Needed: the rotor of a pool robot's pump, which lifts at least 14 m³/h of filtered water straight up a round duct. Heights count from the lower end of the flats on the motor shaft. The shaft is 8 mm thick, with two flats 6 mm apart over its last 12 mm and an M4 thread in its end. It turns clockwise, seen from above, at 2,800 rpm with 0.25 N m, and the motor's limit is 0.4 N m. The duct's bore is 64.4 mm at height 0 and 65.1 mm at 20 mm. Fixed vanes end 8.5 mm below the datum and a grille begins 47 mm above it. The water is chlorinated or salty and carries dust under 50 micron. 12,000 a year.

With a pitch of 54 mm, 2,800 rpm would move water at 2.5 m/s without slip. Over the ring between hub and tips, 2,860 mm², that is 26 m³/h, so the 14 asked for needs just over half of it. The real flow has to be measured.

Three right-handed blades reach 31 mm radius, 1.2 to 1.5 mm short of the duct. Each spans 96°, so seen from above they never overlap. The mould can then open straight along the axis, with its parting climbing along each blade.

PBT with 30% glass is stiff and takes the shaft directly. The socket's draft leaves 0.11 mm beside each flat at its mouth, so the flats bear mainly next to its floor. If only 3 mm of their length bears, at 0.4 N m they press with 400 / (2 x 3 x 2.65² / 3) = 28 MPa. This PBT stands over 100 MPa, so no metal insert is needed. An M4 screw clamps the socket's 3 mm floor onto the shaft's end, with its head sunk in the hub. The hub's lower end stands 0.5 mm clear of the shoulders below the flats. With a socket as long as the flats, 12 mm, the hub could land on the shoulders before its floor reaches the shaft's end.

The model, in build123d:

```python
"""Impeller."""

import math
from build123d import *

CLEAR_4 = 4.5
SHAFT_D = 8
SHAFT_FLATS = 6
FLAT_L = 12
IMPELLER_R = 31
IMPELLER_PITCH = 54
HUB_LOW = 0.5  # clear of the shoulders below the shaft's flats
HUB_H = 19.5
BLADES = (10, 130, 250)
BLADE_SPAN = 96


def plane(axis, at):
    """The sketch plane across an axis; its coordinates are the other two in alphabetical order."""
    return {"x": Plane.YZ.offset(at), "y": Plane.XZ.offset(-at), "z": Plane.XY.offset(at)}[axis]


def outline(corners):
    """A flat face through corners (u, v), rounded where a radius follows."""
    with BuildSketch() as sketch:
        Polygon(*[c[:2] for c in corners], align=None)
        for u, v, r in (c for c in corners if len(c) > 2 and c[2] > 0):
            fillet(sketch.vertices().sort_by_distance((u, v, 0))[0], r)
    return sketch.face()


def rect(u0, u1, v0, v1, r=0):
    return [(u0, v0, r), (u1, v0, r), (u1, v1, r), (u0, v1, r)]


def slope(length, angle):
    return abs(length) * math.tan(math.radians(angle))


def polar(r, angle):
    return r * math.cos(math.radians(angle)), r * math.sin(math.radians(angle))


def taper(axis, *levels):
    """A ruled loft through levels (place on the axis, corners or a face)."""
    faces = [plane(axis, at) * (shape if isinstance(shape, Face) else outline(shape)) for at, shape in levels]
    return Solid.make_loft([f.outer_wire() for f in faces], ruled=True)


def rod(a, b, d, end=None):
    """A cylinder, or a cone that ends at another diameter, from point to point."""
    way = Vector(b) - Vector(a)
    base = Plane(a, z_dir=way)
    return Solid.make_cone(d / 2, end / 2, way.length, base) if end and end != d else Solid.make_cylinder(d / 2, way.length, base)


def peg(axis, a, b, spot, d, draft=0.0):
    """A boss or hole along an axis, of diameter d at a; with draft it narrows toward b."""
    return rod(*(plane(axis, at).from_local_coords(spot) for at in (a, b)), d, d - 2 * slope(b - a, draft))


def turned(corners):
    """Corners (r, z) revolved about z."""
    return Solid.revolve(Plane.XZ * outline(corners), 360, Axis.Z)


def spin(shapes, angles):
    """Copies of features round z."""
    return [shape.rotate(Axis.Z, angle) for angle in angles for shape in shapes]


def shaft_section(play):
    """The section of a socket for a motor's 8 mm shaft with two flats."""
    with BuildSketch() as flat:
        Circle(SHAFT_D / 2 + play)
        Rectangle(SHAFT_FLATS + 2 * play, SHAFT_D + 1, mode=Mode.INTERSECT)
    return flat.face()


def shaft_socket(low, high):
    """A moulded socket; a screw draws its floor against the shaft's end."""
    return taper("z", (low, shaft_section(slope(high - low, 0.53))), (high, shaft_section(0)))


def blade(low, high, reach=None):
    """One blade, from low to high about its helix, lofted through radial sections."""
    tips, sections = (-5, -1.2, 0, 0, 0, -0.6, -3.5), []
    for k, tip in enumerate(tips):
        angle = BLADE_SPAN * k / (len(tips) - 1)
        z = 2.4 + IMPELLER_PITCH * angle / 360
        corners = rect(5.4, reach or IMPELLER_R + tip, z + low, z + high)
        sections.append(Wire.make_polygon([(*polar(r, angle), height) for r, height, _ in corners]))
    return Solid.make_loft(sections)


with BuildPart() as impeller:
    add(turned([(0, HUB_LOW), (7.2, HUB_LOW), (7, HUB_H, 0.5), (4.6, HUB_H), (4.5, FLAT_L + 3), (0, FLAT_L + 3)]))
    shaded = turned([(6, HUB_LOW), (7.3, HUB_LOW), (7.5, HUB_H), (6, HUB_H)]) & blade(-24, 0, IMPELLER_R)  # under a blade the hub's draft runs the other way
    add(spin([blade(-1.2, 1.2), shaded], BLADES))
    add([shaft_socket(0, FLAT_L), peg("z", FLAT_L, 20, (0, 0), CLEAR_4)], mode=Mode.SUBTRACT)

result = impeller.part
```
